Where the encoder cable leaves a servo motor, it passes a passage split lengthwise between two housing halves. Seal the cable there to IP65, and keep it from being drawn out through the passage.

The cable is round, 6.8 mm across, and doesn't move in service. The passage is 9 mm across and 14 mm long, starting at the inner wall, which is the datum. From 3.2 to 10.8 mm along it widens into a flat pocket 17.6 mm wide, reaching 2.95 mm to one side of the seam's middle and 3.45 mm to the other. When the screws are tight, the halves stand 0.9 mm apart, with foam ending on both sides of the passage.

Oil mist and about 85 °C are normal. The part is laid in one half before the other closes over it. Make provision for 20,000 a year.

Oil mist and a split seat call for a soft, oil-resistant piece that fills the seam itself, so this is a bush moulded in NBR.

Its body is 9.5 mm across in the 9 mm passage, with a 6.8 mm bore for the cable. Closing the halves presses the wall from 1.35 to about 1.1 mm, some 19%. That seals outside and inside at once, presses against the foam's ends and grips the jacket. It is 14 mm long, the full length of the passage, so no pocket for water remains at the outlet. The outer rim is rounded by 0.5 mm.

Two wings, 16.6 mm across in all, 5.4 thick and 6.8 long, lie in the flat pocket. They stop the bush from being pulled out or turned. They are smaller than the pocket all round, because they only have to locate: squeezing them as well would push the two halves apart.

CAD program (CadQuery, mm):

```python
"""Encoder bush. Z runs along the lead; the wings lie in the pockets of bracket and cover."""

import cadquery as cq

SIDE = 80
WALL = 3  # of bracket and cover
BLOCK_H = 11
BUSH_SQUEEZE = 0.5  # the body is this much wider than the passage
BUSH_D, WING_W, WING_FROM, WING_TO, WING_DEPTH = 9, 17.6, 40.2, 47.8, 3
ENCODER_CABLE_D = 6.8

start = SIDE / 2 - WALL
wings = (
    cq.Workplane("XY")
    .workplane(offset=WING_FROM + 0.4 - start)
    .rect(WING_W - 1, 2 * WING_DEPTH - 0.6)
    .extrude(WING_TO - WING_FROM - 0.8)
    .edges("|Z")
    .fillet(1)
)
bush = (
    cq.Workplane("XY")
    .circle((BUSH_D + BUSH_SQUEEZE) / 2)
    .extrude(BLOCK_H + WALL)
    .faces(">Z")
    .edges()
    .fillet(0.5)
    .union(wings)
    .faces(">Z")
    .workplane(origin=(0, 0, 0))
    .hole(ENCODER_CABLE_D)
)

result = bush
```
